Each of two dosing units in a salad filler stands above a steel deck on four columns. 96 columns are needed a year.

Datum: the column's axis, at the deck's upper face.

- Below: the deck, flat, at height 0.
- Above: the underside of a solid end cap, a disc 45 mm in diameter, at height 369 mm.
- Pull: the pistons press the unit upward. The front columns take up to 2.1 kN each.
- Push: weight of the unit, hopper and salad, 0.9 kN each.
- The nearest other part is the keeper of a door lock, a 3 mm steel plate that stands on the deck, 145 mm high. It comes to 25 mm from the axis of one front column in each machine. At the other seven columns nothing comes nearer than 31 mm.
- Salad and wash water run down it every day, so it should have no ledges and no open hollow.

What looks like a prop is mostly a tie: the pistons lift the unit harder than its weight holds it down. Round tube of 304, 45 mm across with a 2.5 mm wall, has 334 mm² of section, so 2.1 kN pulls it with only 6 MPa.

Strength would allow a thin rod. The wide tube is there for stiffness, so that the unit does not rock when its pistons reverse, and because it meets the cap's 45 mm disc edge to edge. One weld round that joint and one at the deck close the hollow.

The weld at the deck needs room all round. At the front column beside the door keeper, a keeper 25 mm from the axis leaves a slit of only 25 - 22.5 = 2.5 mm, too narrow to weld in or to wash. Moving the keeper up against the tube would not do: a 16 mm bar beside the column stands 3 mm from the same plate, and would be left with a slit of 0.5 mm. The keeper is a plate along the deck's edge with a flange at one end, which the door's lock turns behind. Its designer is asked to leave the flange where it is and to run the plate from it the other way, away from the column, for the same 210 mm. That leaves over 30 mm between keeper and tube. From 50 mm beyond the flange the plate is to be no higher than 60 mm, so that the dosing cylinders still come out over it for washing. The column is drawn to suit that keeper: a plain tube, the same at all eight places. Until the keeper is changed, the 2.5 mm slit remains, and the column at that one place fails: it can be neither welded all round nor washed clean.

A round surface sheds salad better than a square one. The tube is sawn square at 369 mm. All columns must be cut to one stop, since their lengths set the level of the unit.

The model, in build123d:

```python
"""Stand column."""

from functools import cache
from build123d import *

DECK_Z = 950
CHEEK_Z = 1350
COLUMN = 45
COLUMN_WALL = 2.5
COLUMN_CAP = 31


def holes(d, *points):
    with Locations(*points):
        Circle(d / 2, mode=Mode.SUBTRACT)


def annulus(d, bore=0):
    with BuildSketch(mode=Mode.PRIVATE) as section:
        Circle(d / 2)
        if bore:
            holes(bore, (0, 0))
    return section.sketch


@cache
def round_stock(d, length, wall=0):
    with BuildPart() as stock:
        extrude(annulus(d, wall and d - 2 * wall), length)
    return stock.part


result = round_stock(COLUMN, CHEEK_Z - COLUMN_CAP - DECK_Z, COLUMN_WALL)
```
